This is the fixed post on which the body of a small pan-and-tilt camera turns. A motor in the body drives itself round it. Heights are from the foot's floor, on which the part stands; angles are from the right, anticlockwise from above.

- Pinion: nylon, 26 teeth, module 0.5, axis 19.5 mm away, between 0.4 and 3.6 mm high; ratio 2:1; tooth force 3.8 N
- Bearing: 15 mm bore, 5 mm wide, inner ring 17.9 mm outside, from 4.7 to 9.7 mm high; a 15 × 1 mm shaft circlip (DIN 471) lies on it
- A turning plate at 3.9 mm high covers all beyond radius 11.3 mm
- Foot: three 2 mm screws from below at radius 5.5 mm, at 120°, 225° and 330°, reaching 5.6 mm up; two pins, 2.1 mm thick and 2.2 mm high, at radius 10 mm, at 135° and 315°
- A cable passes up the middle; its plug needs a round-ended slot of 8.4 by 3 mm, which in the foot lies along 135° to 315°, its middle 1.5 mm from the axis toward 225°
- Load: 50 N downward
- 30,000 a year

Gear, bearing seat and cable duct share one axis, so I make them one acetal moulding. Acetal suits the teeth, as it runs well against a nylon pinion.

The ratio and centres give 52 teeth. They are 3.6 mm high, which covers the pinion and stays 0.3 mm under the turning plate. Behind the teeth the gear is hollowed to a web of 1.8 mm, so that no thick mass sinks as it cools.

The bearing stands on a shoulder of 17.3 mm, inside its inner ring's 17.9 mm. The seat tapers from a close fit at the shoulder to 0.05 mm loose a side at the top. Six crush ribs, 15.1 mm across their crests, rise from the shoulder and grip the ring by 0.05 mm a side over its lower 3.6 mm; above that they taper off as a lead-in. So nothing is machined. Two slides in the tool form the circlip groove, 14.3 by 1.1 mm.

The bore is 10.6 mm. Three screw bosses stand in it, placed so that the plug still passes between them. The two pins take the driving torque, and the screws only clamp.

CAD program (CadQuery, mm):

```python
"""Spindle. z = 0 is the table under the camera, 4.6 mm below the foot's floor on which the part stands."""

import math
import cadquery as cq

DRAFT = 0.6
LEAN = math.tan(math.radians(DRAFT))
PILOT = 1.6
DOWEL = 2
FOOT_Z = 0.6
SOLE_T = 1.6
FLOOR_T = 2.4
FLOOR_Z = FOOT_Z + SOLE_T
FLOOR_TOP = FLOOR_Z + FLOOR_T
LEAD_ANGLE = 45
SPINDLE_SCREW_R, SPINDLE_ANGLES, SPINDLE_DOWEL_R = 5.5, (75, 180, 285), 10  # screw angles are counted from LEAD_ANGLE, the cable's heading under the foot's floor
MODULE = 0.5
GEAR_TEETH = 52
BACKLASH = 0.2
GEAR_Z = FLOOR_TOP
GEAR_TOP = 8.2
GEAR_WEB = 1.8
GEAR_RIM = 11.3
BEARING_IN = 15
BEARING_H = 5
BEARING_Z = 9.3
BEARING_STEP = 17.9
BEARING_TOP = BEARING_Z + BEARING_H
GROOVE_D = 14.3
GROOVE_W = 1.1
SPINDLE_TOP = 16.6
SPINDLE_BORE = 10.6
SEAT_PLAY = 0.05
SEAT_RIBS = 6
CRUSH, CRUSH_R = 0.1, 0.4  # height and radius of the crush ribs on the bearing seat


def polar(r, angle):
    return r * math.cos(math.radians(angle)), r * math.sin(math.radians(angle))


SPINDLE_SCREWS = [polar(SPINDLE_SCREW_R, LEAD_ANGLE + a) for a in SPINDLE_ANGLES]
SPINDLE_DOWELS = [polar(SPINDLE_DOWEL_R, LEAD_ANGLE + a) for a in (-90, 90)]


def turned(*points):
    """A round piece about z from the points (r, z) of its half section."""
    return cq.Workplane("XZ").polyline(points).close().revolve(360, (0, 0), (0, 1))


def post(x, y, root, tip, d):
    """A drafted pin, boss or hole along z, d across at its root."""
    length = abs(tip - root)
    cone = cq.Solid.makeCone(d / 2, d / 2 - length * LEAN, length, cq.Vector(x, y, root), cq.Vector(0, 0, tip - root))
    return cq.Workplane(obj=cone)


def pilot(x, y, mouth, end, d=PILOT):
    """The drafted hole for a thread-forming screw, with its lead-in; it is d across at 3 deep."""
    depth = end - mouth
    r = lambda at: d / 2 + (3 - at) * LEAN
    return turned((0, 0), (r(0.3) + 0.3, 0), (r(0.3), 0.3), (r(depth), depth), (0, depth)).translate((x, y, mouth))


def gear(teeth, z, height):
    """Involute teeth of 20 degrees, the first on the x axis."""
    pitch = MODULE * teeth / 2
    base, tip, root = pitch * math.cos(math.radians(20)), pitch + MODULE, pitch - 1.25 * MODULE
    involute = lambda r: math.degrees(math.tan(a := math.acos(base / r)) - a)
    half = lambda r: 90 / teeth - math.degrees(BACKLASH / 4 / pitch) + involute(pitch) - involute(r)
    profile = cq.Workplane("XY", origin=(0, 0, z)).moveTo(*polar(root, -half(root)))
    for k in range(teeth):
        a = 360 * k / teeth
        profile = (
            profile
            .threePointArc(polar(pitch, a - half(pitch)), polar(tip, a - half(tip)))
            .threePointArc(polar(tip, a), polar(tip, a + half(tip)))
            .threePointArc(polar(pitch, a + half(pitch)), polar(root, a + half(root)))
            .threePointArc(polar(root, a + 180 / teeth), polar(root, a + 360 / teeth - half(root)))
        )
    return profile.close().extrude(height)


def seat_ribs(r, root, tip):
    """Crush ribs standing outward along a bearing seat of radius r, each with a pointed lead-in."""
    neck, centre = tip - 1.2, r + CRUSH - CRUSH_R
    one = turned((0, root), (CRUSH_R, root), (CRUSH_R, neck), (CRUSH_R / 2, tip), (0, tip)).val()
    return cq.Workplane("XY").polarArray(centre, 0, 360, SEAT_RIBS, rotate=False).eachpoint(lambda loc: one.moved(loc))


def spindle_bore():
    """The cable's way up the spindle, between three screw bosses."""
    way = post(0, 0, GEAR_Z, SPINDLE_TOP, SPINDLE_BORE)
    for x, y in SPINDLE_SCREWS:
        way = way.cut(post(x, y, SPINDLE_TOP, GEAR_Z, 4.2))
    return way


r, shoulder, groove_top = BEARING_IN / 2 - SEAT_PLAY, BEARING_STEP / 2 - 0.3, BEARING_TOP + GROOVE_W
root, web = r + BEARING_H * LEAN, GEAR_Z + GEAR_WEB

recess = turned((r, web), (GEAR_RIM - 0.05, web), (GEAR_RIM, GEAR_TOP), (r, GEAR_TOP))
hub = turned(
    (0, web), (shoulder + 0.05, web), (shoulder, BEARING_Z), (root, BEARING_Z), (r, BEARING_TOP),
    (GROOVE_D / 2, BEARING_TOP), (GROOVE_D / 2, groove_top), (r, groove_top),
    (r - 0.01, SPINDLE_TOP - 0.4), (r - 0.4, SPINDLE_TOP), (0, SPINDLE_TOP),
)
dowel_holes = (
    cq.Workplane("XY", origin=(0, 0, GEAR_Z))
    .pushPoints(SPINDLE_DOWELS)
    .circle((DOWEL + 0.2) / 2)
    .extrude(GEAR_WEB)
)

spindle = (
    gear(GEAR_TEETH, GEAR_Z, GEAR_TOP - GEAR_Z)
    .cut(recess)
    .union(hub)
    .union(seat_ribs(r, BEARING_Z, BEARING_TOP - 0.2))
    .cut(spindle_bore())
)
for x, y in SPINDLE_SCREWS:
    spindle = spindle.cut(pilot(x, y, GEAR_Z, BEARING_TOP - 0.5))
spindle = spindle.cut(dowel_holes)

result = spindle
```
